At each corner of a vehicle body, an upright wall ties the end wall, a jack shelf and the rounded corner shell together. All of them are welded. Datum: the end wall's outer face and the floor.

- Reach 222 mm out, to the body's end.
- Run from the skirt's lower edge, 40 mm up, to the deck at 420 mm. The shell that joins its outer edge curves over at the top with a radius of 130 mm.
- Carry the edge of the shelf, 188 to 200 mm up and 207 mm long. A jack on the shelf, 127 mm out, may press with 11 kN.
- Take the end skirt, 40 to 92 mm up.
- Keep weight down.

Eighty a year; the same piece must fit left and right.

Shell, skirt and shelf fix the outline, which leaves thickness and openings to choose. I cut the wall from 12 mm S355, as thick as the shelf whose edge it carries.

Strength isn't the limit. If one wall took the whole jack load, 11 kN × 127 mm = 1.4 kNm would act on a root 380 mm deep, about 5 MPa. That leaves room for a window of 140 × 90 with R25 corners, which saves 1.1 kg. It lies below the shelf, between 70 and 160 mm up, so the seam along the shelf stays whole.

The upper outer corner has the shell's own 130 mm radius, so the two can be butt-welded and dressed flush. There are no threads or countersinks, and a flat piece without a face side serves either hand.

The model, in OpenSCAD:

```openscad
// Corner wall.

$fn = 192;

DECK = 420;
SKIRT_Z = 40;
HALF_L = 1460;
SHOULDER_R = 130;
BULKHEAD_X = 1226;
RIB_T = 12;
BULKHEAD_OUT = BULKHEAD_X + RIB_T;
CORNER = HALF_L - BULKHEAD_OUT;
eps = 0.01;

module windows(length, height, radius, points) {
    for (p = points)
        translate(p)
            offset(r = radius)
                square([length - 2 * radius, height - 2 * radius], center = true);
}

module outline() {
    steps = $fn / 4;
    shoulder = [
        for (i = [0 : steps])
            let (a = 90 * i / steps)
            [CORNER - SHOULDER_R + SHOULDER_R * cos(a),
             DECK - SHOULDER_R + SHOULDER_R * sin(a)]
    ];
    polygon(concat([[0, SKIRT_Z], [CORNER, SKIRT_Z]], shoulder, [[0, DECK]]));
}

difference() {
    linear_extrude(RIB_T)
        outline();
    translate([0, 0, -eps])
        linear_extrude(RIB_T + 2 * eps)
            windows(140, 90, 25, [[100, 115]]);
}
```
